- This is the upper half of a clamp that hangs a battery housing from a leg of an underwater vehicle.
- Datum: the housing's axis, with y square to the clamp's split, toward the leg.
- Housing: anodised aluminium tube, 101.6 mm outside.
- Lower half: its split face lies 0.8 mm below the datum, with M5 threads at x = ±59 mm, pointing along y.
- Leg: a slot 12.5 mm wide, closed at y = 89.5 mm and open toward the housing from y = 66.5 mm. Two M5 bolts cross it at y = 76.5 mm, 12 mm either side of x = 7.8 mm.
- Worst load: the 35 kg vehicle set down on two of its four clamps, 172 N through the datum, 30° off y toward negative x.
- Wet in use, in lake or sea; the tube's anodising must not be scratched.
- Needed: eight a year.

Everything here lies in one plane, so the strap is an outline milled from 12 mm acetal plate. That thickness leaves 0.5 mm in the leg's slot. Extruded plate is sold over size, often by more than that, so it is faced to 12 mm first. Acetal takes up little water and is soft enough to spare the anodising.

A half ring of 62 mm outer radius fits the 101.6 mm tube with 11.2 mm of wall. Its split face stands 0.8 mm off the datum, so with the lower half there is a 1.6 mm gap and the screws squeeze the tube before the halves meet.

The ears are 14 mm thick under the M5 heads. The heads need pockets cut into the ring's flanks, which leave about 5 mm of wall there. A lug 42 mm wide rises to y = 87.5 mm, 2 mm short of the slot's floor, so the bolts set the height. The load passes 45 mm beside them: 172 × 45 / 24 = 323 N a bolt, about 400 N with its direct share, or 400 / (5 × 12) = 6.7 MPa.

The model, in FreeCAD:

```python
"""Tube strap, drawn as it stands on the vehicle, y up: the brief's x and y are turned 30 degrees clockwise here, about the housing's axis."""

import FreeCAD as App
import Part
from FreeCAD import Vector
import math

PORT = -1
STARBOARD = 1
SIDES = (PORT, STARBOARD)
CLEAR = {3: 3.4, 4: 4.5, 5: 5.5}
HEAD_ROOM = {3: 6.5, 4: 8.5, 5: 10.5}
HULL_Z = 280
SEAT_R = 117  # from the hull's axis to the flats under its rails
RAIL = 20
RAIL_R = SEAT_R + RAIL
LOW_RAIL = 150
TUBE_Y, TUBE_Z = 132, 67
TUBE_D = 101.6
CLAMP_T = 12
CLAMP_R, CLAMP_EAR, CLAMP_SCREW, CLAMP_GAP, EAR_T = 62, 67, 59, 1.6, 14
CLAMP_LEAN = 180 - LOW_RAIL
CLAMP_FILLET = 4
LEG_BOLT = (12, 37)
LUG_W, LUG_TOP = 42, 26
THROUGH = 400
LEAN = App.Rotation(Vector(0, 0, 1), -CLAMP_LEAN)
SPLIT = App.Placement(Vector(0, 0, 0), LEAN)  # a tube clamp parts square to its leg
LUG_AT = App.Placement(Vector(TUBE_Y, HULL_Z - TUBE_Z, 0) + LEAN.multVec(Vector(0, -RAIL_R, 0)), LEAN)


def screw_seat(d, grip, at, up, room=40):
    """A clearance hole under a head that bears here, and room above for the head and its key."""
    hole = Part.makeCylinder(CLEAR[d] / 2, grip + 1, at, up * -1)
    head = Part.makeCylinder(HEAD_ROOM[d] / 2, room, at, up)
    return hole.fuse(head)


def clamp_half():
    """The upper half of a tube clamp, x toward the keel."""
    ear_y = EAR_T + CLAMP_GAP / 2
    ring = Part.makeCylinder(CLAMP_R, CLAMP_T).transformed(SPLIT.toMatrix())
    ears = Part.makeBox(2 * CLAMP_EAR, 2 * ear_y, CLAMP_T, Vector(-CLAMP_EAR, -ear_y, 0)).transformed(SPLIT.toMatrix())
    lug = Part.makeBox(LUG_W, LUG_W, CLAMP_T, Vector(-LUG_W / 2, -LUG_TOP - LUG_W, 0)).transformed(LUG_AT.toMatrix())
    half = ring.multiFuse([ears, lug]).removeSplitter()

    # the upright edges where the ears and the lug leave the ring
    corners = [
        e for e in half.Edges
        if abs(e.CenterOfMass.z - CLAMP_T / 2) < 0.01
        and abs(math.hypot(e.CenterOfMass.x, e.CenterOfMass.y) - CLAMP_R) < 0.01
    ]
    half = half.makeFillet(CLAMP_FILLET, corners)

    half = half.cut(Part.makeCylinder(TUBE_D / 2, CLAMP_T))
    above = Part.makeBox(THROUGH, THROUGH, CLAMP_T, Vector(-THROUGH / 2, CLAMP_GAP / 2, 0))
    return half.common(above.transformed(SPLIT.toMatrix()))


LUG_HOLES = [LUG_AT.multVec(Vector(side * LEG_BOLT[0], -LEG_BOLT[1], 0)) for side in SIDES]


def make_tube_strap():
    strap = clamp_half()
    tools = [Part.makeCylinder(CLEAR[5] / 2, CLAMP_T, p) for p in LUG_HOLES]
    for side in SIDES:
        at = SPLIT.multVec(Vector(side * CLAMP_SCREW, EAR_T + CLAMP_GAP / 2, CLAMP_T / 2))
        tools.append(screw_seat(5, EAR_T, at, LEAN.multVec(Vector(0, 1, 0))))
    for tool in tools:
        strap = strap.cut(tool)
    return strap.removeSplitter()


result = make_tube_strap()
Part.show(result)
```
